On a bottle packer, five bottles of 66 mm stand in a row on a belt until a pusher slides them sideways onto a table. This part backs the row while it forms, then drops so that the row passes over it.

- Datum: the belt's top and the lane's centre line.
- An air cylinder lifts it 50 mm at 200 mm/s. Lowered, the cylinder's end plate lies 62 mm below the belt's top, centred 64 mm from the lane's centre. It is 28 mm deep, with two M5 threads 56 mm apart along the row.
- The belt's edge is 35 mm from the centre. The beam's bed beside it lies 2 mm below the belt's top, and the beam's rear face is at 47 mm.
- The table begins at 52 mm, 1 mm below the belt's top.
- Lowered, nothing may stand above the belt. Raised, every bottle in the row is backed.
- Bottles may burst and wet it. Yearly need: 60.

There are only 5 mm between beam and table, and 2 mm of height over the beam's bed. Thin sheet fits both, so the fence is a Z of 1.52 mm stainless 304, laser cut and folded.

Its foot bolts to the cylinder's end plate. The web rises between beam and table, 1.5 mm off the beam. The lip turns back toward the bottles and ends 2 mm short of the belt. Lowered, the lip hovers 0.2 mm over the bed and its top lies about 0.3 mm below the belt, so the row slides across without a step up. Two folds keep this height only to about 0.3 mm, and the cylinder's mounting adds its own error, so with the foot straight on the end plate, which takes a web of 60.2 mm, the lip could strike the bed or stand above the belt. The web is therefore 1 mm shorter, 59.2 mm from the foot's underside to the lip's, and stainless shims under the foot at both screws, about 1 mm in all and in steps of 0.1 mm, set the 0.2 mm at assembly. Raised 50 mm, the lip's edge stands 4 mm behind centred bottles and stops them from straying back.

A length of 284 mm is enough. The outer bottles' centres are 4 x 66 = 264 mm apart, so the lip passes each of them by 10 mm.

The model, in OpenSCAD:

```openscad
/*
Row fence. Raised, its lip backs the row; lowered, it hovers just over the beam's bed and the row slides over it.

The origin is the middle of the end plate's upper face: 64 from the lane's centre line and, lowered, 62 below the belt's top.
x runs along the row, y away from the lane toward the table, and z up.
The foot lies 1 above the end plate, on shims that set the lip's height.
*/

$fn = 96;

THIN = 1.52;
BEND_RADIUS = 2;
CLEAR_5 = 5.5;
BOTTLE = 66;
PER_ROW = 5;
LANE_Y = 436;
BELT_TOP = 840;
BELT = [70, 2];
BEAM_W = 94;
FENCE_Y = 500;
FENCE_Z = 648;
FENCE_W = (PER_ROW - 1) * BOTTLE + 20;
FENCE_HOVER = 0.2;
FENCE_SHIM = 1;  // nominal; set at assembly
TWIN_DEAD = 70;
TWIN_PLATE = 10;
PAD_BLOCK = [96, 28, 15];
PAD_SCREWS = [[-28, 0], [28, 0]];
STOP_STROKE = 50;
eps = 0.1;

lip = LANE_Y + BELT[0] / 2 + 2 - FENCE_Y;
web = LANE_Y + BEAM_W / 2 + 1.5 - FENCE_Y;
h = BELT_TOP - BELT[1] + FENCE_HOVER - FENCE_Z - TWIN_DEAD - STOP_STROKE - TWIN_PLATE;

// Points of an arc about c, from angle a to angle b.
function arc(c, r, a, b, n = $fn / 4) =
    [for (i = [0:n]) let (w = a + (b - a) * i / n) c + r * [cos(w), sin(w)]];

module holes(d, z, points) {
    for (p = points)
        translate([p[0], p[1], z[0] - eps])
            cylinder(d = d, h = z[1] - z[0] + 2 * eps);
}

// The sheet's section, y across and z up.
module profile(t, r) {
    upper = [web - r, h - r];
    lower = [web + t + r, FENCE_SHIM + t + r];
    foot = PAD_BLOCK[1] / 2;
    polygon(concat(
        [[lip, h]],
        arc(upper, r, 90, 0),
        arc(lower, r + t, 180, 270),
        [[foot, FENCE_SHIM], [foot, FENCE_SHIM + t]],
        arc(lower, r, 270, 180),
        arc(upper, r + t, 0, 90),
        [[lip, h + t]]
    ));
}

module fence() {
    difference() {
        rotate([90, 0, 90])
            linear_extrude(height = FENCE_W, center = true)
                profile(THIN, BEND_RADIUS);
        holes(CLEAR_5, [FENCE_SHIM, FENCE_SHIM + THIN], PAD_SCREWS);
    }
}

fence();
```
